Four of these hold a bench robot's deck above its base, and carry it alone until the side walls are fitted. From the upper face of the 2 mm base sheet to the underside of the 8 mm deck is 112 mm, and on the post's axis the base has a hole for an M4 x 10 button screw and the deck one for an M4 x 16 countersunk screw. Nearby parts leave a clear radius of 10 mm round the axis; each post should bear 368 N, which is the machine's limit of 75 kg resting on only two of them, in a dry space below the deck, and 1,200 are needed a year.

The post is a plain spacer that sets the deck's height, so its length and square ends matter most. It is cut from 12 mm round 6061 bar, faced to 112 mm, and tapped M4 at both ends. The bar's own surface stays as it is.

Strength does not set the diameter. At a tapped end the section is 113 - 13 = 100 mm², so 368 N gives 3.7 N/mm². Twelve millimetres leaves 4 mm of metal round each thread and a broad seat on the thin base sheet, and it stays within the 10 mm radius that is free.

Both screws reach 8 mm into the post: 16 less the deck's 8, and 10 less the base's 2. The threads are therefore the same, 9.1 mm deep at each end, and the post can be fitted either way up.

The part in FreeCAD (millimetres):

```python
"""Deck post. Heights are from the bench: the base sheet's upper face, where the post stands, is at 52."""

import FreeCAD as App
import Part
from FreeCAD import Vector

DOWN, UP = Vector(0, 0, -1), Vector(0, 0, 1)

SHEET, BASE_Z = 2, 50
BASE_TOP = BASE_Z + SHEET
DECK_Z = 172
DECK_T = 8
UNDER = DECK_Z - DECK_T

PITCH = {4: 0.7}
SCREWS = {  # joint: diameter, length, height of the head's bearing face, way the screw points
    "post tops": (4, 16, DECK_Z, DOWN),
    "post feet": (4, 10, BASE_Z, UP),
}


def tap(joint):
    """The threaded length and the deeper core hole of a screw."""
    d, length, z, way = SCREWS[joint]
    at = Vector(0, 0, z)
    thread = Part.makeCylinder(d / 2, length + 1.6 * PITCH[d], at, way)
    core = Part.makeCylinder((d - PITCH[d]) / 2, length + 3.4 * PITCH[d], at, way)
    return thread.fuse(core)


post = Part.makeCylinder(12 / 2, UNDER - BASE_TOP, Vector(0, 0, BASE_TOP))
for joint in SCREWS:
    post = post.cut(tap(joint))

result = post.removeSplitter()
Part.show(result)
```
